- Closes one end of a moving table, keeps its lid in and carries a felt that wipes a steel dust strip.
- Datum: the table's end face is y 0; heights z from the module's underside; mm.
- Table: 65 wide, z 66 to 82, M3 threads at x ±26.5, z 72. The lid's top is at z 81.5.
- The fixed body's top, z 65, passes below at 1.5 m/s.
- Strip: 40 wide, its top at z 64.65 from y 14 outward. Under the table it rises; pulled taut, it reaches about z 67 at y 0.
- Felt: 40 × 5 × 4 thick, centred at y 16, to be pressed 0.65 onto the strip and replaceable.
- Nothing may stand above the table.
- Dust and small chips. 600 a year, two per module.

The cap runs 1 mm above an anodised body and close to a thin strip. Acetal won't scratch either if they touch. For 600 a year it is milled from plate in three set-ups, without a mould.

It is 62 mm wide, 20 mm long and ends at z 81.5, level with the lid. The nose has a 6 mm radius.

A tunnel 42.5 mm wide and 10 mm long, up to z 68.5, lets the taut strip in; the plain underside at z 66 would rub it. Outside the tunnel a slot 3.4 mm wide grips the 4 mm felt, so it needs no glue. The slot's floor at z 69.0 puts the felt's free edge at 64.0, which gives the 0.65 mm of pressure.

Two M3 × 20 screws sit in counterbores 8 mm deep and leave 8 mm of thread in the table. The counterbores end at z 75, just below where the nose begins to round.

CAD program (OpenSCAD, mm):

```openscad
// Carriage cap. y runs from the table's end to the nose.

$fn = 96;
EPS = 0.01;

HEIGHT = 65;
RECESS_W = 42.5;            // the cover strip's bed
RECESS_Z = HEIGHT - 0.5;
ROOM_R = 3.5;               // inside corners that a 6 mm cutter leaves
CLEAR = 3.4;                // M3
CBORE = 6;
STRIP_W = 40;
STRIP_T = 0.15;
RAMP_FOOT = 79;
TABLE_L = 130;
TABLE_HOLES_X = 53;
TABLE_UNDER_Z = 66;
CAP_W = 62;
CAP_L = 20;
CAP_NOSE_R = 6;
CAP_Z = TABLE_UNDER_Z;
CAP_TOP_Z = 81.5;
TUNNEL_L = 10;
TUNNEL_Z = 68.5;
CAP_SCREW_Z = 72;
CAP_SCREW_SEAT = 12;
FELT_T = 4;
FELT_H = 5;
FELT_SLOT = 3.4;
FELT_SQUEEZE = 0.65;
FELT_SLOT_Z = RECESS_Z + STRIP_T + FELT_H - FELT_SQUEEZE;
FELT_Y = RAMP_FOOT + FELT_T / 2;
BOTH = [-1, 1];


// A flat-bottomed hole, down from the origin.
module round_hole(d, depth) {
    translate([0, 0, -depth])
        cylinder(d = d, h = depth + EPS);
}

// A clearance hole, counterbored for a cap screw.
module screw_hole(through, cbore_depth) {
    round_hole(CLEAR, through + EPS);
    round_hole(CBORE, cbore_depth);
}

// The side view, y to the right and z up, with the nose rounded.
module side() {
    h = CAP_TOP_Z - CAP_Z;
    hull() {
        square([CAP_L - CAP_NOSE_R, h]);
        square([CAP_L, h - CAP_NOSE_R]);
        translate([CAP_L - CAP_NOSE_R, h - CAP_NOSE_R])
            circle(CAP_NOSE_R);
    }
}

module tunnel() {
    translate([0, 0, CAP_Z - EPS])
        linear_extrude(TUNNEL_Z - CAP_Z + EPS)
            offset(r = ROOM_R)
                square([RECESS_W - 2 * ROOM_R, 2 * (TUNNEL_L - ROOM_R)], center = true);
}

module felt_slot() {
    translate([0, FELT_Y - TABLE_L / 2, CAP_Z - EPS])
        linear_extrude(FELT_SLOT_Z - CAP_Z + EPS)
            hull()
                for (i = BOTH)
                    translate([i * STRIP_W / 2, 0])
                        circle(d = FELT_SLOT);
}

difference() {
    translate([0, 0, CAP_Z])
        rotate([90, 0, 90])
            linear_extrude(CAP_W, center = true)
                side();
    tunnel();
    felt_slot();
    for (i = BOTH)
        translate([i * TABLE_HOLES_X / 2, CAP_L, CAP_SCREW_Z])
            rotate([-90, 0, 0])
                screw_hole(CAP_L, CAP_L - CAP_SCREW_SEAT);
}
```
